The middle of a gripper's round head needs a cover that keeps dust and splashes off the inner ends of three sliding jaws. It sits in a recess of 23.1 mm diameter, 2 mm deep from the head's face, and nothing may stand above that face. The recess's floor has three reamed holes of 2.5 mm, 3.8 mm deep, on a radius of 9.5 mm at 60°, 180° and 300°. The jaws slide radially at 0°, 120° and 240°. Each has a low tongue, 9 mm wide, that runs 0.1 mm below the recess's floor, and a full-height neck whose flat end closes to 11.3 mm from the centre. The cover carries no working load, must stay put on a moving robot, and is needed 600 times a year.

The cover only has to stay in place and keep clear of the jaws, so I mill it from acetal sheet, which also slides well if a tongue touches it. At 600 a year a mould isn't needed for so plain a shape.

The disc is 23 mm across and 2 mm thick, which fills the recess flush with 0.05 mm of room all round. Full round, it would reach a radius of 11.5 mm and foul the closing necks at 11.3 mm. Three flats at 10.8 mm leave them 0.5 mm.

Three pegs, in one piece with the disc, hold it without screws. They stand between the jaws, on the given holes, and are 2.56 mm thick for a press of 0.06 mm. At 3.5 mm long they stop 0.3 mm short of the bottom, so the disc seats first. Chamfers of 0.3 mm lead them in.

The part in CadQuery (millimetres):

```python
"""Cap."""

from math import cos, radians, sin
import cadquery as cq

LEAD_IN = 0.3
JAW_ANGLES = (0, 120, 240)
CAP_D = 23
CAP_FLAT = 10.8
CAP_T, PEG_R, PEG_L, PEG_HOLE_D, PEG_PRESS = 2, 9.5, 3.5, 2.5, 0.06


def polar(radius, angle):
    return radius * cos(radians(angle)), radius * sin(radians(angle))


PEGS = [polar(PEG_R, angle + 60) for angle in JAW_ANGLES]

cap = (
    cq.Workplane("XY")
    .circle(CAP_D / 2)
    .extrude(CAP_T)
    .polarArray(CAP_FLAT + CAP_D / 2, 0, 360, 3)
    .rect(CAP_D, CAP_D)
    .cutBlind(CAP_T)
)
pegs = (
    cq.Workplane("XY")
    .pushPoints(PEGS)
    .circle((PEG_HOLE_D + PEG_PRESS) / 2)
    .extrude(-PEG_L)
)
cap = cap.union(pegs).faces("<Z").edges().chamfer(LEAD_IN)

result = cap
```
